- Covers the top line clamp of a breaker pole against rain, and marks the phase: this one is yellow. Two other phases use the same shape, so 600 a year of each colour.
- Datum: stud axis at the clamp's foot; z up, line side −y.
- Clamp block: 41 mm (x) × 62 mm (y) × 28 mm high, centred; behind y 13 it is only 22 mm wide. The 20 mm stud rises to z 36.
- Connection palm: 40 × 7 mm and 86 mm long. It leaves the block's front at y −31 with its upper face at z 28, and rises at 17°.
- Clamp bolt along x at y 22, z 14; it stays within x ±19.
- The insulator's top lies at z −4.
- Fitted and removed by hand, without taking the clamp apart. Sun, −40 °C.

The palm is in the way of any stiff cap, so this one has to stretch. Moulded silicone does that even in frost, and its colour goes right through.

The walls are 2 mm thick. The inside is 41 × 62 mm, the size of the block, so the cap doesn't squeeze it. A slot of 40 × 7 mm in the front wall follows the palm's 17° slope: the cap is threaded over the palm first, then pulled down over the clamp.

The palm in its slot keeps the front down, but without a squeeze the plain walls would leave the back loose, and wind could lift it off the clamp. So the back wall has a lip inside its foot, from z −3 to −1 and reaching 3 mm inward, that snaps under the block. To take the cap off, the back wall is pulled outward by hand until the lip is free.

A round boss, 31 mm across, gives the stud 2 mm of room above its end. The skirt stops at z −3, 1 mm above the insulator. One side is 4 mm thicker beside the clamp bolt's head.

The outer corners are rounded to 2 mm. The slot, the lip and the boss don't hinder moulding, because the soft part is stripped off its core.

CAD program (CadQuery, mm):

```python
"""Yellow phase cap. Threaded over the palm and stretched down over the clamp."""

import cadquery as cq

POLE_H = 475
PALM_W = 40
PALM_T = 7
TOP_PALM_TILT = 17
BLOCK_W = 41
BLOCK_L = 62
BLOCK_H = 28
BLOCK_Z = 479
CAP_WALL, CAP_H, CAP_BOSS_D, CAP_BOSS_H, CAP_SWELL, CAP_SWELL_L = 2, 36, 31, 7, 4, 22
CAP_LIP, CAP_LIP_H = 3, 2

TOP_PALM = cq.Workplane("XY", origin=(0, -BLOCK_L / 2, BLOCK_H)).transformed(rotate=(-TOP_PALM_TILT, 0, 0))  # the root of its upper face

low = POLE_H + 1 - BLOCK_Z
top, side, end = low + CAP_H, BLOCK_W / 2 + CAP_WALL, BLOCK_L / 2 + CAP_WALL
swell = [(-side - CAP_SWELL, end), (-side - CAP_SWELL, end - CAP_SWELL_L), (-side, end - CAP_SWELL_L - CAP_WALL)]  # over the clamp screw

boss = (
    cq.Workplane("XY", origin=(0, 0, top - 1))
    .circle(CAP_BOSS_D / 2)
    .extrude(CAP_BOSS_H + 1)
    .faces(">Z")
    .edges()
    .fillet(2)
)

# Snaps under the block and holds the back down; it is rooted halfway into the walls
lip = cq.Workplane("XY", origin=(0, BLOCK_L / 2 - CAP_LIP, low)).box(BLOCK_W + CAP_WALL, CAP_LIP + CAP_WALL / 2, CAP_LIP_H, centered=(True, False, False))

base = cq.Workplane("XY", origin=(0, 0, low))
cap = (
    base.polyline([(-side, -end), (side, -end), (side, end), *swell])
    .close()
    .extrude(CAP_H)
    .edges("|Z or >Z")
    .fillet(CAP_WALL)
    .union(boss)
    .cut(base.rect(BLOCK_W, BLOCK_L).extrude(CAP_H - CAP_WALL))
    .cut(base.circle(CAP_BOSS_D / 2 - CAP_WALL).extrude(CAP_H + CAP_BOSS_H - CAP_WALL))
    .cut(TOP_PALM.rect(PALM_W, 16).extrude(-PALM_T))
    .union(lip)
)

result = cap
```
